Sun from above disturbs a laser scanner that hangs upside down at the end of a field robot, so it needs shade that also sheds soil and wet leaves. Take the scanner's vertical axis and its top face as datum. Its case is 60 mm square. The top has two M3 threads, 6 mm ahead of the axis and 25.5 mm to each side, and two 12 mm plugs, 36 mm behind and 8 mm to each side, whose leads go upward. Behind the case stands a bracket 64 mm wide, from 30 to 49 mm behind the axis; each flank has two 2.3 mm screw holes, 34 mm below the top and 34 and 45 mm behind the axis. The window begins 48 mm below the top and must stay clear. Each robot has two scanners, and one robot is built a year.

To shade the case when the sun isn't overhead, the roof reaches 16 mm past its sides and 7 mm past its front. It is a 4 mm sheet, 92 mm wide, whose tip turns up by 5.6 mm and thins to 3 mm.

Two M3 screws hold it to the scanner's top. Two cheeks, 2.9 mm thick, run 40 mm down the bracket's flanks and take two tapping screws each, so the bracket holds the roof as well and leaves pulling at the tip don't load the scanner's threads alone. The cheeks end above the window and behind the case, out of its view. Their holes are 3.3 mm for 2.9 mm screws, so the screws grip only in the bracket.

A 42 x 22 mm slot lets both plugs through.

Sheet, cheeks and curved tip in one piece suit sintered PA12: it needs no mould for two parts, and no supports under the overhangs.

The part in FreeCAD (millimetres):

```python
"""Scanner roof. Shades the scanner; its tip turns up, and two cheeks are screwed to the bracket's sides.
The scanner's axis stands at x = 137, y = 0, and its top face at z = 62; +X is ahead."""

import math

import FreeCAD as App
import Part
from FreeCAD import Vector

PLATE = 4
CLEAR = {2.5: 2.9, 3: 3.4, 4: 4.5, 5: 5.5, 6: 6.6}
TOWER_X = 64
BACK_T = 10
SPACER_T = 10
SCANNER = 60
SCANNER_X = 137
SCANNER_TOP = 62
SCANNER_SCREWS = 51
SCANNER_PLUG = (101, 8, SCANNER_TOP + 10)
BRACKET_Y = 32
ROOF_T = 4
X, Y, Z = Vector(1, 0, 0), Vector(0, 1, 0), Vector(0, 0, 1)


def outline(points):
    """A closed face through (u, v) or (u, v, corner radius)."""
    corners = [Vector(p[0], p[1], 0) for p in points]
    edges, ends = [], []
    for i, p in enumerate(points):
        corner = corners[i]
        r = p[2] if len(p) > 2 else 0
        if not r:
            ends.append((corner, corner))
            continue
        back = (corners[i - 1] - corner).normalize()
        ahead = (corners[(i + 1) % len(corners)] - corner).normalize()
        half = back.getAngle(ahead) / 2
        length = r / math.tan(half)
        middle = corner + (back + ahead).normalize() * (r / math.sin(half) - r)
        ends.append((corner + back * length, corner + ahead * length))
        edges.append((i, Part.Arc(ends[i][0], middle, ends[i][1]).toShape()))
    arcs = dict(edges)
    edges = []
    for i in range(len(points)):
        if i in arcs:
            edges.append(arcs[i])
        edges.append(Part.LineSegment(ends[i][1], ends[(i + 1) % len(points)][0]).toShape())
    return Part.Face(Part.Wire(edges))


def mirrored(half):
    """A whole outline from its half at v > 0."""
    return half + [(u, -v, *r) for u, v, *r in reversed(half) if v]


def prism(points, plane, start, end):
    face = outline(points)
    face.translate(Z * start)
    solid = face.extrude(Z * (end - start))
    solid.Placement = plane
    return solid


def slot(x, y, width, start, end):
    r = width / 2
    wire = Part.Wire([
        Part.LineSegment(Vector(x + r, -y, start), Vector(x + r, y, start)).toShape(),
        Part.Arc(Vector(x + r, y, start), Vector(x, y + r, start), Vector(x - r, y, start)).toShape(),
        Part.LineSegment(Vector(x - r, y, start), Vector(x - r, -y, start)).toShape(),
        Part.Arc(Vector(x - r, -y, start), Vector(x, -y - r, start), Vector(x + r, -y, start)).toShape(),
    ])
    return Part.Face(wire).extrude(Z * (end - start))


FLAT = App.Placement()
SIDEWAYS = App.Placement(Vector(0, 0, 0), App.Rotation(X, 90))  # sketches in x and z, extruded toward -y
BACK_X = TOWER_X + PLATE
BRACKET_X = BACK_X + BACK_T + SPACER_T
SCANNER_BACK, SCANNER_SCREW_Z = SCANNER_X - SCANNER / 2, SCANNER_TOP - 24
CHEEK_T, CHEEK_FOOT = 3, SCANNER_SCREW_Z - 16
CHEEK_SCREWS = [(x, CHEEK_FOOT + 6) for x in (BRACKET_X + 4, SCANNER_BACK - 4)]
ROOF_SCREWS = [(SCANNER_X + 6, s * SCANNER_SCREWS / 2) for s in (-1, 1)]

z, tip = SCANNER_TOP, SCANNER_X + 38
roof = prism([(BRACKET_X, z), (tip - 16, z, 20), (tip, z + 6), (tip, z + 6 + ROOF_T - 1), (tip - 16, z + ROOF_T, 20), (BRACKET_X, z + ROOF_T)], SIDEWAYS, -48, 48)
roof = roof.common(prism(mirrored([(BRACKET_X, BRACKET_Y + CHEEK_T + 2, 1), (BRACKET_X + 20, 46, 20), (tip - 1, 46, 16)]), FLAT, z, z + 12))
roof = roof.cut(slot(SCANNER_PLUG[0], 10, 22, z, z + ROOF_T))
for x, y in ROOF_SCREWS:
    roof = roof.cut(Part.makeCylinder((CLEAR[3] + 0.2) / 2, ROOF_T, Vector(x, y, z), Z))
for s in (-1, 1):
    cheek = prism([(BRACKET_X, z), (BRACKET_X, CHEEK_FOOT, 2), (SCANNER_BACK, CHEEK_FOOT, 2), (SCANNER_BACK, z)], SIDEWAYS, s * (BRACKET_Y + 0.1), s * (BRACKET_Y + CHEEK_T))
    roof = roof.fuse(cheek).removeSplitter()
for s in (-1, 1):
    for x, high in CHEEK_SCREWS:
        roof = roof.cut(Part.makeCylinder(3.3 / 2, CHEEK_T, Vector(x, s * BRACKET_Y, high), Y * s))

result = roof.removeSplitter()
Part.show(result)
```
